When a small indoor quadcopter comes down nose first, this piece meets the floor or a chair leg. It also serves as the front landing foot.

Origin on the ground below the frame's centre, nose towards −y, z up, millimetres.
- It protects the front end of a 2 thick plate whose underside is at z = 3.5. The plate's outline has corners at (0, −84.5), (±18.8, −77) and (±16.5, −62), rounded 5, 2.5 and 10.
- Two M3 × 8 button screws come up from below at (±13.7, −74.8) into posts that stand on the plate. Heads are 5.7 across and 1.65 high, and mustn't touch the ground.
- Propeller guards, 40.9 in radius about (±60.3, −47.1), start at z = 3.5. Stay clear of them, and no higher than the plate's top.
- Load: 100 N straight back on the nose.
- 2,000 a year.

A landing foot that takes 100 N again and again should give and spring back, so it is moulded in TPU, Shore 95A, as a tray open upwards that leaves its mould in a straight pull.

The rim follows the plate's outline 2.2 mm outside it, with 0.25 mm of play, and covers the full 2 mm edge. The tray ends at y = −64, well clear of the guards.

The floor is 3.5 mm high in all but cored to 1.5 mm, which keeps the section even and light. A 1.5 mm ledge stays under the plate's edge, and a 9 mm boss round each screw takes the clamping. The heads sit in recesses 6.2 mm wide and 2 mm deep, 0.35 mm off the ground. That leaves 1.5 mm of TPU under each head and 8 − 3.5 = 4.5 mm of thread in the post. The lower outside edge is bevelled by 0.9 mm.

The model, in CadQuery:

```python
"""Chin bumper."""

import cadquery as cq

PLATE = 2
SKID = 3.5  # bumper floor under the bottom plate
DECK = SKID + PLATE
LEAD = 0.3  # lead-in chamfers
PLAY = 0.25  # a side, round what a moulding only locates
DRAFT = 0.6
NOSE_POST = (13.7, -74.8)
M3_CLEAR = 3.2
NOSE = [(0, -84.5, 5), (18.8, -77, 2.5), (16.5, -62, 10)]
BELLY = [(16.5, -26, 6), (21, -14, 6), (21, 14, 6), (16.5, 26, 6)]
TAIL = [(15.6, 63, 4), (12, 67.5, 4), (9.3, 83.5, 2)]
RIM, SOLE_EDGE = 2.2, 0.9
SOLE, LEDGE, BOSS_D = 1.5, 1.5, 9  # the floor is cored down to the sole, but for a ledge and the screws' bosses
CHIN_END = -64
HEAD_RECESS = (6.2, 2)


def pair(x, y):
    return [(-x, y), (x, y)]


def symmetric(half):
    """An outline from the corners (x, y, radius) of its +x half."""
    corners = half + [(-x, y, r) for x, y, r in reversed(half) if x]
    points = [(x, y) for x, y, _ in corners]
    shape = cq.Sketch().polygon(points + points[:1])
    for x, y, r in corners:
        if r:
            shape.reset().vertices(cq.selectors.NearestToPointSelector((x, y, 0))).fillet(r)
    return shape.reset().wires().val()


post = NOSE_POST
end = CHIN_END

body = symmetric(NOSE + BELLY + TAIL)
plan = (
    cq.Sketch()
    .face(body.offset2D(RIM)[0])
    .push([(0, end + 100)])
    .rect(100, 200, mode="s")
    .reset()
)
outline = plan.wires().val()
plan.reset()

base = cq.Workplane("XY", origin=(0, 0, SOLE_EDGE))
wall = base.placeSketch(plan).extrude(DECK - SOLE_EDGE, taper=DRAFT)
sole = (
    cq.Workplane("XY", origin=(0, 0, SOLE_EDGE))
    .placeSketch(plan)
    .extrude(-SOLE_EDGE, taper=45)
)
seat = (
    cq.Workplane("XY", origin=(0, 0, SKID))
    .placeSketch(cq.Sketch().face(body.offset2D(PLAY)[0]))
    .extrude(PLATE)
)
tray = wall.union(sole).cut(seat).faces(">Z").edges().chamfer(LEAD)

coring = (
    cq.Sketch()
    .face(outline.offset2D(-RIM - LEDGE)[0])
    .push(pair(*post))
    .circle(BOSS_D / 2, mode="s")
    .reset()
)
tray = tray.cut(cq.Workplane("XY", origin=(0, 0, SOLE)).placeSketch(coring).extrude(SKID - SOLE))

underside = cq.Workplane(cq.Plane(origin=(0, 0, 0), xDir=(-1, 0, 0), normal=(0, 0, -1)))
result = (
    tray.copyWorkplane(underside)
    .pushPoints(pair(*post))
    .cboreHole(M3_CLEAR, HEAD_RECESS[0], HEAD_RECESS[1])
)
```
